Design the rod that joins an air cylinder's piston to the customer's tooling. Distances are from the front shoulder, against which the tooling's M10x1.25 thread, 19 mm long, ends.

Behind the shoulder the rod slides in a 12 mm lined bush and a polyurethane lip seal. With the rod in, only the first 7 mm stand outside. A 10 mm spanner must hold it there.

The piston's front face sits 54.2 mm behind the shoulder. The piston is two aluminium halves with 8.5 mm bores, chamfered 0.2 mm at the front, 10.6 mm long together; they meet 6.4 mm from that face. An M8 nut, 6.8 mm high, clamps them with 6.9 kN. The rod goes through the seal piston end first.

Loads are 1,257 N of push, 3.0 kN of pull when the load is stopped, and 40 N sideways at the tip, 65.2 mm from the bush's centre. Air is dusty and may be damp. 10,000 a year.

Damp air and a sliding seal call for a rod that does not rust, and there is much turning and threading in it. Free-cutting 303 stainless suits both. It is turned from bright bar, then its running surface is ground to 11.96 mm, leaving 0.04 mm in the bush.

At the bush, the side load gives 2,610 N mm, only 16 MPa. The front thread's relief is 8.2 mm across with a 0.6 mm root radius. The M8 stem works hardest: its nut alone puts 6,900 / 37 = 190 MPa in it. Were all 3.0 kN of pull to come on top, it would be 9,900 / 37 = 270 MPa, and tightening adds some twist. Annealed 303 can yield at 190 to 240 MPa, so the bar must be ordered cold drawn, with a 0.2% proof stress of at least 400 MPa.

At the back, an 8.46 mm seat, 8 mm long, reaches 1.6 mm into the second piston half, so it centres both. The M8 stem is 19 mm long and ends 1.6 mm past the nut. The shoulder offers about 40 mm² to the piston, so the clamp presses at 170 MPa.

A 15 degree taper, 1 mm long, eases that shoulder through the seal. Flats 10 mm across are 4.5 mm long, so they stay outside.

The part in build123d (millimetres):

```python
"""Piston rod. The front shoulder is z = 0, the thread points to +z."""

from math import radians, tan
from build123d import *

STROKE = 30
PLAY = 0.04  # on the diameter of sliding and slip fits
EDGE = 0.2  # edge break, and the radius in turned corners
LEAD = 0.3  # chamfer where a fit goes in
RAMP_L = 1
ROD_RAMP = 15
CAP_L = 15
SPIGOT_L = 1.8
DISH = 1
BUFFER_PROUD = 1.4  # how far the elastic buffer that stops the piston stands out of the dished inner face of the cylinder's end cap
DISH_FLOOR = CAP_L + SPIGOT_L - DISH  # depth of that inner face; this and BUFFER_FACE count from the end cap's outer face
BUFFER_FACE = DISH_FLOOR + BUFFER_PROUD
ROD_D, ROD_OUT = 12, 7
ROD_L = ROD_OUT + BUFFER_FACE + STROKE  # from shoulder to shoulder
SHOULDER_D = ROD_D - PLAY - 2 * RAMP_L * tan(radians(ROD_RAMP))  # at the piston's end, which goes through the seal
THREAD_D = 10
THREAD_L = 19
THREAD_TIP = 0.8
RELIEF_D, RELIEF_L, RELIEF_R = 8.2, 2, 0.6
FLATS, FLATS_L = 10, 4.5
SEAT_D, SEAT_L = 8.5, 8  # centres both piston halves
STEM_D = 8
STEM_L = 19
UP = (Align.CENTER, Align.CENTER, Align.MIN)
DOWN = (Align.CENTER, Align.CENTER, Align.MAX)


def rim(part, d, z):
    """The circular edge of that diameter at that height."""
    return [e for e in part.edges().filter_by(GeomType.CIRCLE) if abs(2 * e.radius - d) < 0.01 and abs(e.arc_center.Z - z) < 0.01]


flank = (THREAD_D - RELIEF_D) / 2
with BuildPart() as rod:
    Cylinder((ROD_D - PLAY) / 2, ROD_L - RAMP_L, align=DOWN)
    chamfer(rim(rod, ROD_D - PLAY, 0), EDGE)
    Cylinder(RELIEF_D / 2, RELIEF_L, align=UP)
    fillet(rim(rod, RELIEF_D, 0), RELIEF_R)
    with Locations((0, 0, RELIEF_L)):
        Cone(RELIEF_D / 2, THREAD_D / 2, flank, align=UP)
    with Locations((0, 0, RELIEF_L + flank)):
        Cylinder(THREAD_D / 2, THREAD_L - RELIEF_L - flank, align=UP)
    # lead-in for the rod seal, and stem for the piston
    with Locations((0, 0, -ROD_L)):
        Cone(SHOULDER_D / 2, (ROD_D - PLAY) / 2, RAMP_L, align=UP)
        Cylinder((SEAT_D - PLAY) / 2, SEAT_L, align=DOWN)
        Cylinder(STEM_D / 2, STEM_L, align=DOWN)
    with Locations((0, 0, -ROD_L - SEAT_L)):
        Cone(STEM_D / 2, (SEAT_D - PLAY) / 2, LEAD, align=DOWN)
    chamfer(rim(rod, THREAD_D, THREAD_L) + rim(rod, STEM_D, -ROD_L - STEM_L), THREAD_TIP)
    fillet(rim(rod, SEAT_D - PLAY, -ROD_L), EDGE)
    with PolarLocations(FLATS / 2, 2):
        Box(ROD_D, ROD_D, FLATS_L, align=(Align.MIN, Align.CENTER, Align.MAX), mode=Mode.SUBTRACT)

result = rod.part
```
